Design the slanting member that joins the lower and upper rails of a drone's truss where the lift of the rotor beams passes inward. Both rails are aluminium tubes. From the craft's centre, at the level of the lower rail's axis, the lower rail (30 mm diameter) passes 115.3 mm out and 716 mm along. The upper rail (28 mm) passes 103.4 mm out, 544 mm along and 163.5 mm up. Both run level and close toward the centreline, by 5.6 and 9.8 degrees. At full thrust the member carries 1,140 N of vertical shear alone. Six are needed a year, for outdoor use.

The rails' axes are 238 mm apart along the member, so the shear becomes 1,140 x 238 / 163.5 = 1.7 kN of compression. A round 6061 tube of 18 x 3 mm has 141 mm² and sees 12 MPa; over so short a length it won't buckle.

At 18 mm it is clearly narrower than both rails, so the weld can run all the way round on their flanks. Its axis meets both rail axes, which keeps the push from bending the joints.

It is sawn from stock and each end is notched to the rail it meets, at that rail's own angle, with a 0.2 mm root gap for TIG welding. Once welded, both ends are closed, so a 3 mm vent at mid-length lets the hot gas escape. The vent faces about 45 degrees upward: left open, it lets in rain, which stands in the lower half of the tube and can freeze there. So the 3 mm hole is closed with neutral-cure silicone, which is weatherproof and doesn't attack aluminium, once the welds have cooled.

CAD program (build123d, mm):

```python
"""Web 4 right, built along z from the lower rail's axis.

The rails are laid out first, with heights from the ground: the lower rail's axis, the brief's zero level, is at 882.5.
"""

import math
from typing import NamedTuple
from build123d import *

class Tube(NamedTuple):
    d: float
    wall: float


class BoxTube(NamedTuple):
    w: float
    h: float
    wall: float
    r: float


class Node(NamedTuple):
    """A point on the axis of a tube, that tube's direction there, and its diameter."""
    at: Vector
    along: Vector
    d: float


class Member(NamedTuple):
    """A straight tube between two nodes, sawn short of each by trim and notched to sit on the tubes there."""
    tube: Tube
    start: Node
    end: Node
    trim: tuple = (0, 0)
    vent: tuple = (0.5, (1, 0, 0))  # share of its length, and the side


ON_FLOOR = (Align.CENTER, Align.CENTER, Align.MIN)
BEAM_Y = 940
BEAM_Z = 825
BEAM = BoxTube(45, 45, 3, 3.5)
BEAM_TOP = BEAM_Z + BEAM.h / 2
UPPER_CHORD, LOWER_CHORD = Tube(28, 2), Tube(30, 2.5)  # walls
WEB = Tube(18, 1.5)
END_WEB = Tube(18, 3)
BEARER = BoxTube(30, 20, 2, 3)
ROOT_GAP = 0.2  # of each notched TIG joint
VENT = 3  # in each tube that welding closes; this one's is sealed with silicone once the welds have cooled
BEARER_TOP = BEAM_TOP + BEARER.h
LOWER_Z, UPPER_Z = BEARER_TOP + LOWER_CHORD.d / 2, 1046
HALF_WIDTH = 150
LOWER_BOW = 7400
LOWER_BOW_END = 1330
UPPER_BOW = 3200
UPPER_BOW_END = 800
KNEE_Y = 900
STEM_FOOT_Y = 1280
WEB_NODES = [(4, 176), (356, 184), (364, 536), (716, 544), (750, 790), (BEAM_Y, 1045)]  # y on the lower and on the upper chord
LEG_BEARER_Y = 650


def bow(y, radius, end):
    """Half the truss's width at y: an arc as far as end, straight beyond it."""
    on_arc = min(abs(y), end)
    turn = math.asin(on_arc / radius)
    return HALF_WIDTH - radius * (1 - math.cos(turn)) - (abs(y) - on_arc) * math.tan(turn)


def lower_point(y, side=1):
    return Vector(side * bow(y, LOWER_BOW, LOWER_BOW_END), y, LOWER_Z)


def upper_point(y, side=1):
    """Beyond its knee the upper chord rakes down to the lower one."""
    if abs(y) <= KNEE_Y:
        return Vector(side * bow(y, UPPER_BOW, UPPER_BOW_END), y, UPPER_Z)
    knee, foot = upper_point(math.copysign(KNEE_Y, y), side), lower_point(math.copysign(STEM_FOOT_Y, y), side)
    return knee + (foot - knee) * ((abs(y) - KNEE_Y) / (STEM_FOOT_Y - KNEE_Y))


def lower_node(y, side=1):
    return Node(lower_point(y, side), (lower_point(y + 1, side) - lower_point(y - 1, side)).normalized(), LOWER_CHORD.d)


def upper_node(y, side=1):
    return Node(upper_point(y, side), (upper_point(y + 1, side) - upper_point(y - 1, side)).normalized(), UPPER_CHORD.d)


def web(number, side):
    low, high = WEB_NODES[number - 1]
    return Member(WEB if low < LEG_BEARER_Y else END_WEB, lower_node(low, side), upper_node(high, side))


def member_plane(member):
    """A member's own frame: z along it; x toward the run of the tube that it starts on, or downhill if it lands flat."""
    z = (member.end.at - member.start.at).normalized()
    toward = member.start.along if member.end.d else Vector(0, 0, -1)
    return Plane(member.start.at, toward - z * toward.dot(z), z)


def member_seats(member):
    """Its two nodes in its own frame; a notch stands off by the root gap."""
    plane, seats = member_plane(member), []
    for node, inward in ((member.start, 1), (member.end, -1)):
        at = plane.to_local_coords(node.at)
        seats.append(Node(at + Vector(0, 0, inward * ROOT_GAP * bool(node.d)), plane.to_local_coords(node.at + node.along) - at, node.d))
    return seats


def member_span(member):
    return member.trim[0], (member.end.at - member.start.at).length - member.trim[1]


def member_vent(member):
    """Where the vent leaves the tube's axis, and which way."""
    (start, end), (share, side) = member_span(member), member.vent
    return Vector(0, 0, start + share * (end - start)), Vector(side)


def cut_seats(seats):
    """Notches the piece in hand to the tubes that it sits on, or faces it off where it lands flat."""
    for seat in seats:
        with Locations(Plane(seat.at, z_dir=seat.along)):
            if seat.d:
                Cylinder(seat.d / 2, 200, rotation=(0, 0, 40), mode=Mode.SUBTRACT)
            else:
                Box(200, 200, 100, align=ON_FLOOR, mode=Mode.SUBTRACT)


def drill(points, along, d, depth):
    """Holes in the piece in hand, from each point along a direction."""
    with Locations(*[Plane(point, z_dir=along) for point in points]):
        Cylinder(d / 2, depth, align=ON_FLOOR, mode=Mode.SUBTRACT)


member = web(4, 1)

(start, end), (vent, side) = member_span(member), member_vent(member)
with BuildPart() as tube:
    with BuildSketch(Plane.XY.offset(start)):
        Circle(member.tube.d / 2)
        Circle(member.tube.d / 2 - member.tube.wall, mode=Mode.SUBTRACT)
    extrude(amount=end - start)
    cut_seats(member_seats(member))
    drill([vent], side, VENT, member.tube.d)

result = tube.part
```
